Four 2.4 mm leads leave a motor through a notch in its rear cap, and this part protects them from the metal and closes the opening. Measured from the stator's end face, which closes the notch's open side, the notch is 12 mm deep. It is 10 mm wide at that face, narrows by 2.5° a side and has R4 corners. The cap's wall lies between about 39.4 and 42.9 mm from the motor's axis, and the stator's side is flush with it. The leads pass two by two, centred 7.7 mm from the face. Inside, wiring parts leave free space only down to 38.3 mm from the axis, and within 2 mm of the face only down to 38.6 mm; outside, up to 5 mm may stand proud. It is slid in by hand before the motor is closed, must stay put when the leads are tugged, and works at up to about 100 °C. Yearly need: 30,000.

EPDM bears the heat and is soft enough to be squeezed into the notch by hand. The grommet is compression-moulded, with a side pin for the lead hole.

Four leads, two by two, measure 2.4 × (1 + √2) = 5.8 mm across, so the hole is Ø6. The neck follows the notch but is 0.2 mm larger at its sides and deep end, which holds it tight. Its flat side lies on the stack, so the closed motor traps it.

Outside, a flange 13.5 mm wide, 14.8 mm high and 2.5 mm thick covers the notch and laps 1.3 mm over the stack, which hides the joint. Inside, a lip 0.8 mm thick reaches 0.8 mm past the notch's edges and stops an outward tug. The lip starts 2.3 mm from the stack, to clear the parts there.

The model, in build123d:

```python
"""Grommet. Lies as in the rear cap: z runs from the stator's end face into the cap, and y from the motor's axis out along the leads. Its neck is squeezed into the notch, and its flat side bears on the stack."""

from math import radians, tan
from build123d import *

SIDE = 85.8
CORE_DRAFT = 2.5
HOLLOW = 39.7
LEAD_AT, LEAD_HOLE = 7.7, 6
GROMMET_WIDTH, GROMMET_REACH, GROMMET_LAP, GROMMET_T, GROMMET_R = 13.5, 13.5, 1.3, 2.5, 5
NOTCH_WIDTH, NOTCH_DEPTH, NOTCH_R = 10, 12, 4
GROMMET_LIP_T, GROMMET_LIP, GROMMET_SQUEEZE = 0.8, 0.8, 0.2
CUFF = 0.8  # the wiring's plastic plate, PLATE_T thick, stands so far off the stack
PLATE_T = 1.2
PLATE_TOP = CUFF + PLATE_T


def rounded(corners):
    """A face through corners (x, y, radius)."""
    with BuildSketch(mode=Mode.PRIVATE) as sketch:
        with BuildLine():
            FilletPolyline([c[:2] for c in corners], radius=[c[2] for c in corners], close=True)
        make_face()
    face = sketch.face()
    return face if face.normal_at().Z > 0 else -face


def lean(length, angle):
    return length * tan(radians(angle))


def notch_corners(grow=0, start=0):
    """The lead notch, seen along the leads: x across, and z from the stator's end face."""
    half, deep, slope = NOTCH_WIDTH / 2 + grow, NOTCH_DEPTH + grow, tan(radians(CORE_DRAFT))
    side = [(half - slope * start, start, 0), (half - slope * deep, deep, NOTCH_R + grow)]
    return side + [(-x, z, r) for x, z, r in reversed(side)]


outside, inside = Plane.XZ.offset(-SIDE / 2), Plane.XZ.offset(-HOLLOW + lean(NOTCH_DEPTH + GROMMET_LIP, CORE_DRAFT))
half = GROMMET_WIDTH / 2
flange = [(half, -GROMMET_LAP, 1), (half, GROMMET_REACH, GROMMET_R), (-half, GROMMET_REACH, GROMMET_R), (-half, -GROMMET_LAP, 1)]
with BuildPart() as grommet:
    extrude(outside * rounded(flange), -GROMMET_T)
    fillet(grommet.edges().group_by(Axis.Y)[-1], 0.5)
    extrude(outside * rounded(notch_corners(GROMMET_SQUEEZE)), SIDE / 2 - inside.origin.Y)
    extrude(inside * rounded(notch_corners(GROMMET_LIP, start=PLATE_TOP + 0.3)), GROMMET_LIP_T)
    with Locations(outside * Pos(0, LEAD_AT)):
        Hole(LEAD_HOLE / 2)

result = grommet.part
```
